- Job: close the outer end of a gripper's slide, so that the ball cages beside it can't run out. A cage that has crept is pushed back by it, with up to 40 N in all.
- Datum: the slide's end face, midway between its ball rows; +Y faces the pinion, Z is up.
- Slide end: 10 mm wide, from z = -5.6 to 6 (from z = -3.8 on the half towards the pinion), with an M2 thread at z = -1 and a 1 mm pin at z = 2.5 that stands 1 mm out.
- Cages: 0.8 mm thick, at y = ±5.5, z = 0.
- Channel: walls at y = ±6, floor at z = -6. Each wall has a ball groove about 4.4 mm high at z = 0.
- The finger's foot lies at z = 6.
- Pinion: 21 mm across, axis at y = 14, top at z = -4.3. With the jaw open, the end face stops 5.75 mm from that axis along the travel.
- Visible, dry, indoors. 1,000 a year.

A flat plate does all of this, so it is laser-cut from 2 mm stainless 304, then drilled and countersunk in a jig. It needs no coating where it shows.

The cages lie outside the slide's 10 mm width. A tab on each side therefore reaches out to 6.5 mm, right across the cage and 0.5 mm into the groove in the wall. The tabs taper, which keeps them well clear of the groove's flanks.

One countersunk M2 screw holds the plate, and the pin stops it from turning. Its countersink takes 1.2 mm of the 2 mm sheet.

With the jaw open, the pinion's teeth reach 8.8 mm from their axis beside the plate, whose edge is at 9 mm. That 0.2 mm is too little to rely on, so the lower corner on that side is cut away up to z = -4, above the teeth. The rest ends at z = -5.2, 0.8 mm over the channel's floor.

The top edge ends at z = 5.7, 0.3 mm under a finger's foot that reaches over the plate. The pin has 0.1 mm of play to each side, 3.5 mm from the screw, so the plate can sit askew and lift a top corner 0.13 mm. An edge at z = 6, level with the slide, would push that corner into the foot; this one still leaves 0.17 mm.

CAD program (build123d, mm):

```python
"""Outer keeper, drawn flat: X and Y here are the brief's Y and Z, and the face at Z = 0 lies on the slide's end."""

from build123d import *

CLEAR = {2: 2.2, 2.5: 2.9, 3: 3.4, 4: 4.5, 6: 6.6}
SUNK_HEAD = 2.24  # ISO 10642, times the thread
SUNK_KEY = {2: 1.3, 3: 2}
SUNK_UNDER = 0.1  # countersunk heads lie this far under their face
SINK = {d: SUNK_HEAD * d + 2 * SUNK_UNDER for d in SUNK_KEY}
LEAD = 0.3  # lead-in chamfers
SLIDE_W = 10
SLIDE_UP = 6
KEEPER_T, KEEPER_DOWN, KEEPER_NOTCH, KEEPER_TAB, KEEPER_SCREW_Z, KEEPER_PIN_Z, KEEPER_HOLE = 2, 5.2, 4, 1.5, -1, 2.5, 1.2
TOP_GAP = 0.3  # under the finger's foot, as the plate can sit askew
top = SLIDE_UP - TOP_GAP

half = SLIDE_W / 2
side = [(half, -KEEPER_TAB - LEAD), (half + KEEPER_TAB, -LEAD), (half + KEEPER_TAB, LEAD), (half, KEEPER_TAB + LEAD), (half, top - LEAD), (half - LEAD, top)]
with BuildPart() as keeper:
    with BuildSketch():
        Polygon(*side, *((-x, y) for x, y in side[::-1]), (-half, -KEEPER_DOWN), (0, -KEEPER_DOWN), (0, -KEEPER_NOTCH), (half, -KEEPER_NOTCH), align=None)
    extrude(amount=KEEPER_T)
    with Locations((0, KEEPER_SCREW_Z, KEEPER_T)):
        CounterSinkHole(CLEAR[2] / 2, SINK[2] / 2, counter_sink_angle=90)
    with Locations((0, KEEPER_PIN_Z)):
        Hole(KEEPER_HOLE / 2)

result = keeper.part
```
